The pull of a corkscrew's worm, up to 400 N, goes into the handle through this piece. It spans two 1.2 mm steel side plates with 2.3 mm holes and must keep them 2.5 mm apart. Between them the worm's flat end, 1.12 mm thick with a 3.1 mm eye, turns on it with a washer on each side.

The same piece is used a second time near the tail, as the stop for the open foil blade, where it takes 277 N from the side. There its ends lie under the grips, in pockets 3.5 mm across and 0.8 mm deep. That makes 100,000 a year.

The plates must be tied for good, yet never pinch what moves between them. Wine will reach it.

A plain rivet would draw the plates together as it is headed, and jam the worm. This one has a shoulder 3 mm across and 2.5 mm long, which sets the gap whatever the force of the riveting. The shoulder is also the worm's bearing, with 0.1 mm of play in the eye.

Tails of 2.25 mm pass through the plates. The pull is in double shear: 400 / (2 × 3.98) = 50 MPa, modest for 304 stainless. That grade also heads well cold and resists wine.

The shoulder is upset in the middle of a wire slug, and both tails are headed at assembly. The finished heads are low domes, 3.4 mm across and 0.6 mm high, so they fit the pockets under the grips. Both ends are alike, so it can't go in the wrong way round.

The part in CadQuery (millimetres):

```python
"""Worm rivet."""

import math

import cadquery as cq

SPRING_T = 2.5
LINER_T = 1.2
CORE = SPRING_T / 2 + LINER_T
TENON_HOLE = 2.3
PIN_PLAY = 0.05
TENON = TENON_HOLE - PIN_PLAY
SHOULDER_D = 3
WORM_HEAD = (3.4, 0.6)
SHOULDERED = [(SHOULDER_D / 2, 0), (SHOULDER_D / 2, SPRING_T / 2), (TENON / 2, SPRING_T / 2), (TENON / 2, CORE)]
shank = SHOULDERED
head = WORM_HEAD

r, high, seat = head[0] / 2, head[1], shank[-1][1]
rise = high * 2 / 3
dome = (r**2 + rise**2) / (2 * rise)  # radius of the domed head
half = math.asin(r / dome) / 2

result = (
    cq.Workplane("XZ")
    .polyline([(0, 0), *shank, (r, seat), (r, seat + high / 3)])
    .threePointArc(
        (dome * math.sin(half), seat + high - dome * (1 - math.cos(half))),
        (0, seat + high),
    )
    .close()
    .revolve(360, (0, 0, 0), (0, 1, 0))
    .mirror("XY", union=True)
)
```
